- Holds the ball bearing at the free end of a vacuum robot's brush roller. The owner lifts it out together with the roller.
- Datum: the roller's axis, and the pocket's wall on the roller's side.
- Pocket in the housing: 14.4 mm wide at its open side and 14.1 at its roof, which is 6.35 mm above the axis. A removable guard closes it 6.2 mm below the axis.
- A rib of the guard stands 6.4 mm from the datum wall and limits endways movement. It reaches up to 2.2 mm below the axis. The datum wall is measured at the pocket's open side; by the roof it leans 0.14 mm into the pocket.
- With the guard off, the roller slides 3.6 mm away from the datum to leave its drive, and then comes down. The pocket's far wall is 10.25 mm from the datum at the open side and 10.1 at the roof.
- Bearing: 4 x 9 x 4 mm, from 0.8 to 4.8 mm. The roller's shaft enters from the datum side and ends level with the bearing.
- Up to 14 N sideways in a jam. The outer ring must not turn.
- Hair and grit; 60,000 a year.

A round holder could spin in its pocket, so this one is a block, 14 x 12.4 mm. It rests on the guard, with 0.15 mm free above and 0.1 to 0.2 mm at each side. Its 2 mm corner radii clear the pocket's rounded corners. At 6 mm long it has about 0.26 mm of endways play: 0.4 mm at the open side, less the 0.14 mm that the datum wall leans in.

The bearing is pressed into a bore of 8.96 mm, past a small lead-in, and stops on a ledge 4.6 mm deep. Behind the ledge a 7.2 mm relief keeps the turning shaft and inner ring off the end wall. That wall is closed and 1 mm thick, so hair can reach the bearing only from the roller's side.

Acetal slides out of a dusty pocket easily and keeps some grip on the bearing. At its thinnest the wall round the bearing is 1.7 mm. The part is moulded with a plain two-part mould and gated in the middle of the closed end, above the guard's rib. The gate is trimmed to 0.2 mm or less: when the roller leaves its drive, the closed end is 9.8 mm from the datum, and only 0.3 mm from the far wall.

The model, in CadQuery:

```python
"""Bearing cap. Built along z from its open face, which stands 0.2 mm from the datum wall; y points up."""

import cadquery as cq

WALL = 2
DRAFT = 0.6
BELLY_Z = 10
FLOOR_Z = BELLY_Z + WALL
BEARING = (4, 9, 4)  # ball bearing 684ZZ, with shields; the open 684 is only 2.5 wide
BEARING_SEAT = BEARING[1] - 0.04
ROLLER = (43, 18.2)
CAP_X = (83.7, 89.7)

length = CAP_X[1] - CAP_X[0]
r, lead, depth = BEARING_SEAT / 2, 0.4, 0.6 + BEARING[2]

seat = (
    cq.Workplane("XZ")
    .polyline([(0, 0), (r + lead, 0), (r, lead), (r, depth), (0, depth)])
    .close()
    .revolve(360, (0, 0), (0, 1))
)
recess = cq.Workplane("XY").circle(7.2 / 2).extrude(length - 1)

cap = (
    cq.Workplane("XY")
    .placeSketch(cq.Sketch().rect(14, 2 * (ROLLER[1] - FLOOR_Z)).vertices().fillet(2))
    .extrude(length, taper=DRAFT)
    .cut(seat)
    .cut(recess)
)

result = cap
```
